Two sprung castor arms on a pallet truck each hinge between a pair of lugs. I need the lug, the same at all four places: 200 a year.

Datum is the hinge pin's axis, with y rearward and z up.
- Upright steel bulkhead: rear face at y = -45.
- Deck above: underside at z = 205.
- The arm's hub with its bush flanges is 88 mm wide; the lugs of a pair stand 90 mm apart inside.
- Pin: Ø24.96. Its flange, Ø50 x 5, lies on the lug's outer face and has a 6.6 mm hole 19 mm below the axis for an M6 x 16 screw.

The pair takes 1.3 kN vertically. When the castor scrubs, one lug alone may take 2 kN sideways at the pin. The arm swings by less than 5°. Holes are made before the lugs are joined to the bulkhead, so allow for small errors of alignment.

The sideways push sets the thickness. It bends the lug about its foot: 2,000 x 45 = 90 N m, and a foot 90 mm high and 12 thick has 2,160 mm³, so 42 MPa. The screw asks for the same plate: an M6 x 16 through a 5 mm flange reaches 11 mm into it.

I laser-cut the lug from 12 mm S355. It narrows from the 90 mm foot to a round end of 28 mm radius, which leaves 15 mm of metal round the bore and 6 mm outside the tapped hole.

The bore is 25.2 mm, 0.2 more than a close fit needs. It is finished while the lug is loose and easy to hold. A mandrel then lines up the pair for welding, and the extra play takes up what the weld pulls. Chamfers of 0.6 mm at both mouths lead the pin in.

The part in OpenSCAD (millimetres):

```openscad
// Castor lug, drawn where it stands on the truck: the pin's axis runs along x at y = 475, z = 140, and x = 0 is the middle of the plate.

$fn = 96;

LOOSE = 0.2;  // play of the pin holes in lugs, which are bored first and then welded on in pairs, on a mandrel
LEAD_IN = 0.6;  // chamfer at each mouth of a seat for a bush or pin
KEEPER_R = 19;
LUG_T = 12;
BULK_Y = 420;
BULK_T = 10;
BULK_BACK = BULK_Y + BULK_T;
CASTOR_H = 130;
CASTOR_SHIM = 4;
SWING_T = 12;
SWING_PIVOT = [475, CASTOR_H + CASTOR_SHIM + SWING_T / 2];
eps = 0.01;

// Stands a piece drawn in (y, z) upright, with its thickness along x.
module side_view() {
    rotate([90, 0, 90]) children();
}

// Hole for a bush or pin through a piece that lies about the sketch plane, with a lead-in at each end.
module seat(d, width) {
    cylinder(h = width + 2 * eps, d = d, center = true);
    for (s = [0, 1])
        mirror([0, 0, s])
            translate([0, 0, -width / 2 - eps])
                cylinder(h = 2 * LEAD_IN + eps, r1 = d / 2 + LEAD_IN + eps, r2 = d / 2 - LEAD_IN);
}

// Hole for a flanged pin in a plate, with its keeper's tapped hole below it.
module pin_seat(thickness = LUG_T) {
    seat(25 + LOOSE, thickness);
    translate([0, -KEEPER_R, 0])
        cylinder(h = thickness + 2 * eps, d = 6, center = true);
}

pivot = SWING_PIVOT;
face = BULK_BACK;
low = -45;
high = 45;
radius = 28;

y = pivot[0];
z = pivot[1];

side_view()
    difference() {
        linear_extrude(height = LUG_T, center = true)
            union() {
                polygon([[face, z + low], [y, z - radius], [y, z + radius], [face, z + high]]);
                translate(pivot) circle(r = radius);
            }
        translate([y, z, 0]) pin_seat();
    }
```
